Three of these drive the two discs of a reducer, 18,000 a year. Distances run from the plane midway between the discs.

The discs need throws of 1.5 mm in opposite directions. Each runs on a caged set of 5 mm rollers, 28 bore and 11.3 wide, directly on this part, between 0 and 11.5 on its side. A loose 1.5 washer follows, then a tapered bearing with a 17 bore, 12 long, from 13 to 25 on each side.

In front, a gear 7 wide starts at 33.5. Its ten spline teeth have module 1.25, shift +0.8, 11.9 inside, 14.3 outside; they are 5.5 long, and circlips for a 14 shaft hold the gear. The gear must be timed to the front throw. The arm's face is at 50.5.

Gear torque is 8.1 N m and each disc pushes with 5.3 kN; five times that in a crash. 600 rpm, in grease.

Rollers run straight on the eccentrics, so the surface must be as hard as a bearing while the core stays tough: 16MnCr5, carburised.

The shaft is turned from bar. Both 28 mm eccentrics, 11 wide, are milled in one clamping, which sets their throws before they are ground. A 24 mm web joins them and stays inside both circles. Even on its low side an eccentric stands 12.5 from the axis, well above the 8.5 of the journals, so cages and washers slide on from the ends.

Journals are 17.015 for a press fit, with reliefs for the grinding wheel and centres in both ends to grind between.

The spline is 14 across, with two circlip grooves. An 11 mm neck behind it gives the cutter room; it sees 155 MPa in torsion at 40.5 N m. One spline tooth lies in line with the front eccentric and carries a dot for timing the gear.

The part in CadQuery (millimetres):

```python
"""Crankshaft, built along z from its rear end; the plane midway between the discs lies at z = 25, and the gear's end is up."""

from math import acos, cos, degrees, pi, radians, sin, tan
import cadquery as cq

EDGE = 0.5
RELIEF_W, RELIEF_DEEP = 1.0, 0.3                    # wheel relief at ground shoulders
NECK_FILLET = 1.0
JIG_DRILL_POINT = 118
PRESSURE_ANGLE = 20
GEAR_W = 7
GEAR_SUNK = 10
DISH_DEEP = 1.5
SPLINE_D, SPLINE_TEETH, SPLINE_MODULE, SPLINE_SHIFT, SPLINE_EDGE = 14, 10, 1.25, 0.8, 0.3
SPLINE_TIP_ROOM = 0.3
SPLINE_PLAY = 0.015                                 # gears and cranks are paired by grade after hardening
DOT_D, DOT_DEEP, CRANK_DOT_R = 1.2, 0.2, 5.3        # timing dot on the spline tooth that lies over the front eccentric
ECCENTRICITY = 1.5
LAND_W = 23
MAIN_W = 15
JOURNAL_D = 17
CONE_W = 12
JOURNAL_SEAT = JOURNAL_D + 0.015
ECCENTRIC_D, ECCENTRIC_W, WEB_D = 28, 11, 24
WASHER_T = 1.5
SPACER_T = 2
GEAR_GROOVE_D = 13.4
GEAR_GROOVE_W = 1.1
LENGTH = 84
CRANK_SUNK = 9
RIM_T = 5
LAND_Z = RIM_T + SPACER_T + MAIN_W
PLATE_T = LAND_Z - WASHER_T
CRANK_Z = PLATE_T - CONE_W
GEAR_Z = LENGTH - GEAR_SUNK - GEAR_W
CRANK_L = LENGTH - CRANK_SUNK - CRANK_Z
THROW_Z = CONE_W + WASHER_T
THROW_END = THROW_Z + LAND_W
JOURNAL_END = THROW_END + THROW_Z
SPLINE_L, SPLINE_NECK = 10.5, 11                    # the neck lets a shaper cutter run out
CLIP_GROOVES = (GEAR_Z - CRANK_Z - GEAR_GROOVE_W, GEAR_Z - CRANK_Z + GEAR_W - DISH_DEEP)
CENTRE_D = 4.5                                      # 60 degree centres
CENTRE_DEEP = CENTRE_D / 2 / tan(radians(30))


def polar(r, angle):
    return cq.Vector(r * cos(radians(angle)), r * sin(radians(angle)), 0)


def point_length(d, angle):
    return d / 2 / tan(radians(angle / 2))


def round_piece(*corners):
    """A round piece about z, its section through corners (diameter, z)."""
    return (
        cq.Workplane("XZ")
        .polyline([(d / 2, z) for d, z in corners])
        .close()
        .revolve(360, (0, 0, 0), (0, 1, 0))
    )


def circles(part, d):
    return (
        part.edges("%CIRCLE")
        .filter(lambda edge: abs(2 * edge.radius() - d) < 0.01)
        .sort(lambda edge: edge.Center().z)
    )


def timing_hole(d, deep):
    """The room that a jig drill leaves below z = 0."""
    return round_piece((0, 0), (d, 0), (d, -deep), (0, -deep - point_length(d, JIG_DRILL_POINT)))


def involute_outline(module, teeth, shift, backlash, tip_d):
    """Involute teeth with rounded roots, the first on +x."""
    angle = radians(PRESSURE_ANGLE)
    base, tip = module * teeth / 2 * cos(angle), tip_d / 2
    root = module * (teeth / 2 - 1.25 + shift)
    at_base = (pi / 2 + 2 * shift * tan(angle) - backlash / module) / teeth + tan(angle) - angle
    foot = max(base, root)
    radii = [foot + (tip - foot) * (k / 5) ** 1.5 for k in range(6)]
    halves = [degrees(at_base - tan(acos(base / r)) + acos(base / r)) for r in radii]
    step, at_root = 360 / teeth, halves[0] + degrees((foot - root) / 2 / root)
    edges = []
    for a in (k * step for k in range(teeth)):
        for side in (-1, 1):
            edges.append(cq.Edge.makeSpline([polar(r, a + side * half) for r, half in zip(radii, halves)]))
            if root < base:
                edges.append(cq.Edge.makeTangentArc(
                    polar(base, a + side * halves[0]), polar(-1, a + side * halves[0]), polar(root, a + side * at_root)))
        edges.append(cq.Edge.makeThreePointArc(polar(tip, a - halves[-1]), polar(tip, a), polar(tip, a + halves[-1])))
        edges.append(cq.Edge.makeThreePointArc(
            polar(root, a + at_root), polar(root, a + step / 2), polar(root, a + step - at_root)))
    return cq.Wire.assembleEdges(edges)


relief_d, spline_z = JOURNAL_D - 2 * RELIEF_DEEP, CRANK_L - SPLINE_L
grooves = [corner for z in CLIP_GROOVES for corner in
           ((SPLINE_D, z), (GEAR_GROOVE_D, z), (GEAR_GROOVE_D, z + GEAR_GROOVE_W), (SPLINE_D, z + GEAR_GROOVE_W))]
crank = round_piece(
    (0, CENTRE_DEEP), (CENTRE_D, 0), (JOURNAL_SEAT, 0), (JOURNAL_SEAT, THROW_Z - RELIEF_W), (relief_d, THROW_Z - RELIEF_W),
    (relief_d, THROW_Z), (WEB_D, THROW_Z), (WEB_D, THROW_END), (relief_d, THROW_END), (relief_d, THROW_END + RELIEF_W),
    (JOURNAL_SEAT, THROW_END + RELIEF_W), (JOURNAL_SEAT, JOURNAL_END), (SPLINE_NECK, JOURNAL_END), (SPLINE_NECK, spline_z),
    (SPLINE_D, spline_z), *grooves, (SPLINE_D, CRANK_L), (CENTRE_D, CRANK_L), (0, CRANK_L - CENTRE_DEEP))
crank = circles(crank, JOURNAL_SEAT)[[0, -1]].chamfer(EDGE)
crank = circles(crank, SPLINE_D)[[-1]].chamfer(SPLINE_EDGE)
crank = circles(crank, SPLINE_NECK).fillet(NECK_FILLET)

# Two eccentrics, half a turn apart
for x, z in ((-ECCENTRICITY, THROW_Z), (ECCENTRICITY, THROW_END - ECCENTRIC_W)):
    crank = crank.union(cq.Workplane("XY", origin=(x, 0, z)).circle(ECCENTRIC_D / 2).extrude(ECCENTRIC_W))
crank = circles(crank, ECCENTRIC_D)[[0, -1]].chamfer(EDGE)

# Spline, one tooth in line with the front eccentric
outline = involute_outline(SPLINE_MODULE, SPLINE_TEETH, SPLINE_SHIFT, SPLINE_PLAY, SPLINE_D + SPLINE_TIP_ROOM)
spline_room = (
    cq.Workplane("XY")
    .circle(SPLINE_D)
    .newObject([outline])
    .toPending()
    .extrude(SPLINE_L)
    .translate((0, 0, spline_z))
)
crank = crank.cut(spline_room)
crank = crank.cut(timing_hole(DOT_D, DOT_DEEP).translate((CRANK_DOT_R, 0, CRANK_L)))

result = crank
```
